The case of a drone's motor controller has an open notch in one end wall, where three motor leads come out. The notch is 30 mm wide at the rim and 19 mm deep, its sides close in by 3 degrees each, and the wall is 2 mm thick. The leads are soldered to the board and have their plugs on before it goes in, and form a bundle 11 mm across that touches the plane of the rim. A flat lid then closes the case in a bed of sealant. We want the part that fills the notch round the leads and keeps pesticide and wash water out, while the arm vibrates. Make it for 40,000 a year.

The leads have plugs or solder at both ends by now, so nothing can be threaded over them. The hole is therefore open at the top: a 7 mm mouth leads into the 11 mm round, and the leads, each about 5 mm thick, pass through it one after another. They could slip out singly in the same way, so a cable tie close outside the wall then binds them together. The mouth is narrower than the tied bundle, so it keeps the leads in place until the lid is on. The sealant under the lid fills only the mouth. The same sealant must therefore be laid in the round before the leads, and between them as they go in, to fill the gaps down to the bottom.

The outline is the notch itself, 30 mm at the rim and 28 mm at the foot, so the part wedges home as it is pushed down. At 3 mm it is thicker than the wall, which leaves an edge on both sides for sealant to grip. Below the leads 8 mm of rubber remains, enough to cushion them from the metal. EPDM stands weather and water-based sprays, and a flat piece like this moulds in a simple two-part tool.

The model, in build123d:

```python
"""Controller grommet. Fills the case's notch round the phase leads, which are bedded in it with the lid's sealant; z points along them."""

from math import radians, tan
from build123d import *

ESC_RIM = -27
ESC_NOTCH = (15, -46)
PHASE_BUNDLE = 11


def symmetric(half):
    return [*half, *((-x, y) for x, y in reversed(half))]


half, depth = ESC_NOTCH[0], ESC_RIM - ESC_NOTCH[1]
with BuildPart() as grommet:
    with BuildSketch():
        Polygon(*symmetric([(half - depth * tan(radians(3)), -depth), (half, 0)]), align=None)
        with Locations((0, -PHASE_BUNDLE / 2)):
            Circle(PHASE_BUNDLE / 2, mode=Mode.SUBTRACT)
        Rectangle(7, 4, mode=Mode.SUBTRACT)
    extrude(amount=1.5, both=True)

result = grommet.part
```
